A light aluminium rail with marker lamps runs across each end of a transport platform, in front of a welded steel beam. We need the piece that holds it off the beam, two to a rail.

- The rail's back face stands 32 mm from the beam's upright web.
- The rail has a 3 mm wall. At each support two 5.5 mm holes go through its back, 8 mm above and 8 mm below its centre line. Screws go in from the front, through the hollow rail.
- The web's lower edge is 20 mm below that centre line.
- A complete rail weighs about 3 kg and moves up and down with the beam.
- The rail must come off for repair; its support may be permanent.
- Make 24 a year, four for each platform.

With only 3 kg on two supports, strength decides nothing here. The gap, the screws and the weld do.

A block sawn from 40 x 30 mm S355 flat bar, 32 mm long, fills the gap and welds straight to the web. Its 30 mm side stands upright, so it ends 5 mm above the web's lower edge and leaves room for the weld there. The 40 mm width gives weld length along the beam.

Two M5 threads, 16 mm apart, match the rail's holes. They are 11 mm deep, so an M5 x 10 screw through the 3 mm wall engages 7 mm and does not bottom. The drilled holes end about 17 mm short of the web, clear of the weld. A bent sheet bracket would also hold the rail, but it would need nuts or inserts for the threads.

The model, in FreeCAD:

```python
"""Rail lug. z = 0 is the face welded to the web, and z points out to the rail; y is upright, with y = 0 on the rail's centre line."""

import FreeCAD as App
import Part
from FreeCAD import Vector

BEAM_WEB_Y = 143
END_RAIL = 35
END_RAIL_Y = 192.5
RAIL_LUG = (40, 30)
RAIL_SCREW_Z = 8
RAIL_TAP = 11
PITCH = {3: 0.5, 4: 0.7, 5: 0.8, 6: 1, 8: 1.25, 10: 1.5, 12: 1.75, 16: 2, 20: 2.5}


def rod(at, way, d, length):
    return Part.makeCylinder(d / 2, length, at, way)


def blind_tap(shape, at, way, d, depth):
    """A thread to depth, with the tap drill's hole three pitches deeper."""
    core = d - PITCH[d]
    deep = depth + 3 * PITCH[d]
    shape = shape.cut(rod(at, way, d, depth))
    return blind_hole(shape, at, way, core, deep)


def blind_hole(shape, at, way, d, depth):
    shape = shape.cut(rod(at, way, d, depth))
    return shape.cut(Part.makeCone(d / 2, 0, 0.3 * d, at + way * depth, way))


RAIL_LUG_L = END_RAIL_Y - END_RAIL / 2 - BEAM_WEB_Y


def make_rail_lug():
    width, height = RAIL_LUG
    p = Part.makeBox(width, height, RAIL_LUG_L, Vector(-width / 2, -height / 2, 0))
    for s in (-1, 1):
        p = blind_tap(p, Vector(0, s * RAIL_SCREW_Z, RAIL_LUG_L), Vector(0, 0, -1), 5, RAIL_TAP)
    return p


result = make_rail_lug()
Part.show(result)
```
